This pipe wets the right edge of a wire saw's cut and cools roller bearings.

Heights are above the level cutting wires, lengths forward from the headstock's wall, widths right of the middle. The pipe starts in a manifold's socket, 20.2 mm wide and 5 deep, whose mouth faces down at height 440, 13 forward, 110 right. The wires lie from 70 to 270 forward. The block reaches 100 right, and the lower roller's surface begins at 120. Raised, the block reaches height 210. The loop's sloping wires run outside two 140 mm rollers centred at (0, 320) and (190, 70), width and height. An arch stands 360 forward.

On both rollers, also wash the spindle flange (175 mm across, 13 forward), the bare core (100, at 313) and the tail shroud (106, at 347).

Half of 63 L/min of coolant at up to 0.6 bar, screened to 0.3 mm. 30 a year.

The coolant must fall into a gap of only 20 mm, between the block at 100 and the roller at 120. So the pipe runs forward exactly above its middle, at 110, inside the wire loop. Its underside passes 20 mm over the raised block, and the sloping wires stay 20 mm away.

It is one stainless 304 tube, 20 by 14 mm, bent once at a radius of 40. Along the bottom are 101 holes of 1 mm, one every 2 mm, which close to a curtain over the full 200 mm of wires. A hole is three times the size of what the screen lets through.

Six holes of 2 mm aim at the three places on each roller. All holes together make 98 mm² against 154 in the bore, so the far ones still get their share. 

The front end is tapped M16 × 1.5 for a plug, so that settled grit can be flushed out.

The part in FreeCAD (millimetres):

```python
"""Right spray pipe. It comes down behind the web and runs forward inside its loop. Its jets close to a curtain that falls on the cutting run, between roller and block.
Six more take the bearings' heat away: 3 L/min for each roller, which its 250 W warm by 1.2 K.

The origin is where the axes of the pipe's two legs cross: 240 above the cutting wires, 13 forward of the headstock's wall and 110 right of the middle.
x runs forward, y to the right as seen from the front, and z up.
The places below are the machine's: heights count from the floor, 1175 under the cutting wires, and lengths from its middle, 95 behind the wall."""

import FreeCAD as App
import Part
from FreeCAD import Vector

ROLLER_SPAN = 380
ROLLER_Z = 1245
ROLLER_RISE = 250
ROLLERS = {"top roller": (0, ROLLER_Z + ROLLER_RISE), "right roller": (ROLLER_SPAN / 2, ROLLER_Z)}
WORK_X = 265
WORK = 200
CORE_D = 100
WEB_PITCH = 2
FLANGE_D = 175
SHROUD = (106, 22)
MANIFOLD_Z = 1635
MANIFOLD_T = 40
GALLERY_X = 108
SPRAY_Y, SPRAY_Z, SPRAY_D, SPRAY_BORE, SPRAY_LONG, SPRAY_R, SPRAY_SOCKET, JET_D = 110, 1415, 20, 14, 285, 40, 5, 1
SPRAY_DROP = MANIFOLD_Z - MANIFOLD_T / 2 + SPRAY_SOCKET - SPRAY_Z
COOLING_D, COOLING = 2, [(152, 108, FLANGE_D), (360, 408, CORE_D), (367, 442, SHROUD[0])]  # jets: x on the pipe, and x and diameter of what each washes

X = Vector(1, 0, 0)
Z = Vector(0, 0, 1)


def core_hole(d, pitch):
    return round(d - pitch, 1)


def tap(d, x0, x1, pitch):
    """A blind tapped hole from the face x0, drilled three pitches deeper than its thread."""
    thread = Part.makeCylinder(d / 2, x0 - x1, Vector(x0, 0, 0), -X)
    core = Part.makeCylinder(core_hole(d, pitch) / 2, x0 - x1 + 3 * pitch, Vector(x0, 0, 0), -X)
    return thread.fuse(core)


JETS = [WORK_X - GALLERY_X + x for x in range(-WORK // 2, WORK // 2 + 1, WEB_PITCH)]


def cooling_jets():
    """On the pipe's axis, aimed at the spindle flange, the core's bare end and the tail shroud of the top roller and of the lower right one."""
    jets = []
    for y, z in ROLLERS.values():
        toward = Vector(0, y - SPRAY_Y, z - SPRAY_Z)
        for start, x, d in COOLING:
            aim = toward * (1 - d / 2 / toward.Length) + Vector(x - start, 0, 0)
            jets.append(Part.makeCylinder(COOLING_D / 2, SPRAY_D, Vector(start - GALLERY_X, 0, 0), aim))
    return jets


def bent_rod(d):
    """Down the z axis, round the bend and forward along x."""
    drop = Part.makeCylinder(d / 2, SPRAY_DROP - SPRAY_R, Vector(0, 0, SPRAY_R), Z)
    disc = Part.Face(Part.Wire(Part.makeCircle(d / 2, Vector(0, 0, SPRAY_R), -Z)))
    bend = disc.revolve(Vector(SPRAY_R, 0, SPRAY_R), Vector(0, -1, 0), 90)
    run = Part.makeCylinder(d / 2, SPRAY_LONG - SPRAY_R, Vector(SPRAY_R, 0, 0), X)
    return drop.fuse(bend).fuse(run).removeSplitter()


pipe = bent_rod(SPRAY_D).cut(bent_rod(SPRAY_BORE))
pipe = pipe.cut(tap(16, SPRAY_LONG, SPRAY_LONG - 13, 1.5))
pipe = pipe.cut([Part.makeCylinder(JET_D / 2, SPRAY_D, Vector(x, 0, 0), -Z) for x in JETS])
for jet in cooling_jets():
    pipe = pipe.cut(jet)

result = pipe
Part.show(result)
```
